This fitting lies on a car's brake pad and takes up to 750 N from a robot's push rod through a ball joint. The joint's M8 stud, 14 mm long with an 11 mm hexagon, puts the ball 24 mm off its seat and may swing 34° either way; over the stroke the pad's normal goes from 3° above the rod to 26° below it. Two upright bars behind the pad hold the plate on, with M5 threads 37, 45 and 53 mm above and below the middle, for pads 53 to 101 mm high. The bars must be able to stand closer or wider to suit the pad, and no screw head may catch the driver's shoe. The build rate is 60 a year.

A stud square to the plate would end its stroke at 26° of the 34° allowed. Here the stud's seat leans 14° up, so the ball works from 17° to −12° and stays well inside its range. There are two such seats, 9 mm either side of the middle.

The plate is 98 × 136 × 20 mm, milled from 6061-T6. The full thickness is kept round the seats, where it holds all 14 mm of the stud's thread. At the corners and sides, pockets 14 mm deep take out weight and leave a 6 mm floor. A washer and an M5 head are 6 mm high together, so they lie well below the face.

Slots 31 mm long let the screws stand 34 to 59 mm from the middle, which covers all three threads in the bars. They come in three columns on each side, at 13, 24 and 35 mm. Tumbling breaks their edges.

The part in build123d (millimetres):

```python
"""Pedal plate. z = 0 lies on the brake pedal."""

from math import radians, sin, tan
from build123d import *

PITCH = {2.5: 0.45, 3: 0.5, 4: 0.7, 5: 0.8, 6: 1, 8: 1.25, 10: 1.5, 12: 1.75}
TAP_DRILL = {2.5: 2.05, 3: 2.5, 4: 3.3, 5: 4.2, 6: 5, 8: 6.8, 10: 8.5, 12: 10.2}
CLEARANCE = {3: 3.4, 4: 4.5, 5: 5.5, 6: 6.6, 8: 9}
SUNK_HEAD = 2.24  # ISO 10642: head diameter over thread diameter
LEAD_IN = 0.5
PEDAL_W = 98
PEDAL_H = 136
PEDAL_T = 20
PEDAL_POCKET_DEPTH = 14
CORNER_POCKET, SIDE_POCKET = ((23, 46.5), (41, 35)), ((35, 0), (17, 46))
PEDAL_SLOTS, PEDAL_SLOT = (13, 24, 35), (31, 5.5)
PEDAL_HOLES, STUD_HOLES = [(x, y) for x in (-16, 0, 16) for y in (2, 18)], [(-9, -16), (9, -16)]
STUD_TILT, STUD_SEAT_D, STUD_SINK = 14, 14, 2  # the ball stud leans up, so that the stroke takes it through the middle of its swing


def above(points, z):
    return [Pos(x, y, z) for x, y in points]


def outline(*corners):
    """A face from corners (x, y) or (x, y, radius)."""
    points, runs = [Vector(c[:2]) for c in corners], []
    for k, (corner, p) in enumerate(zip(corners, points)):
        a, b = (points[k - 1] - p).normalized(), (points[(k + 1) % len(points)] - p).normalized()
        r, half = (corner[2] if len(corner) > 2 else 0), radians(a.get_angle(b)) / 2
        runs.append([p + a * r / tan(half), p + (a + b).normalized() * (r / sin(half) - r), p + b * r / tan(half)] if r else [p])
    arcs = [Edge.make_three_point_arc(*run) for run in runs if len(run) == 3]
    lines = [Edge.make_line(runs[k - 1][-1], run[0]) for k, run in enumerate(runs) if (runs[k - 1][-1] - run[0]).length > 1e-6]
    face = Face(Wire(arcs + lines))
    return face if face.normal_at().Z > 0 else -face


def drilled(places, d, depth):
    with Locations(*places):
        Cylinder(d / 2, depth, align=(Align.CENTER, Align.CENTER, Align.MAX), mode=Mode.SUBTRACT)


def tapped(places, size, depth, blind=True):
    drilled(places, size, depth)
    if blind:
        drilled(places, TAP_DRILL[size], depth + 2 * PITCH[size])


def countersunk(places, size, depth):
    with Locations(*places):
        CounterSinkHole(CLEARANCE[size] / 2, SUNK_HEAD * size / 2, depth, 90)


def block(x0, x1, y0, y1, z0, z1, r=0, mode=Mode.ADD):
    extrude(Pos(0, 0, z0) * outline((x0, y0, r), (x1, y0, r), (x1, y1, r), (x0, y1, r)), z1 - z0, dir=(0, 0, 1), mode=mode)


STUD_SEATS = [Pos(x, y, PEDAL_T - STUD_SINK) * Rot(-STUD_TILT, 0, 0) for x, y in STUD_HOLES]

floor = PEDAL_T - PEDAL_POCKET_DEPTH
with BuildPart() as part:
    block(-PEDAL_W / 2, PEDAL_W / 2, -PEDAL_H / 2, PEDAL_H / 2, 0, PEDAL_T, 6)
    with BuildSketch(Plane.XY.offset(floor)):
        with GridLocations(*(2 * v for v in CORNER_POCKET[0]), 2, 2):
            RectangleRounded(*CORNER_POCKET[1], 4.5)
        with GridLocations(2 * SIDE_POCKET[0][0], 0, 2, 1):
            RectangleRounded(*SIDE_POCKET[1], 4.5)
    extrude(amount=PEDAL_POCKET_DEPTH, mode=Mode.SUBTRACT)
    chamfer(part.edges().group_by(Axis.Z)[-1], LEAD_IN)
    with BuildSketch():
        with Locations([(a * x, b * CORNER_POCKET[0][1]) for x in PEDAL_SLOTS for a in (-1, 1) for b in (-1, 1)]):
            SlotOverall(*PEDAL_SLOT, rotation=90)
    extrude(amount=floor, mode=Mode.SUBTRACT)
    countersunk(above(PEDAL_HOLES, PEDAL_T), 6, PEDAL_T)
    drilled([p * Pos(0, 0, 3 * STUD_SINK) for p in STUD_SEATS], STUD_SEAT_D, 3 * STUD_SINK)
    tapped(STUD_SEATS, 8, 1.2 * PEDAL_T, blind=False)

result = part.part
```
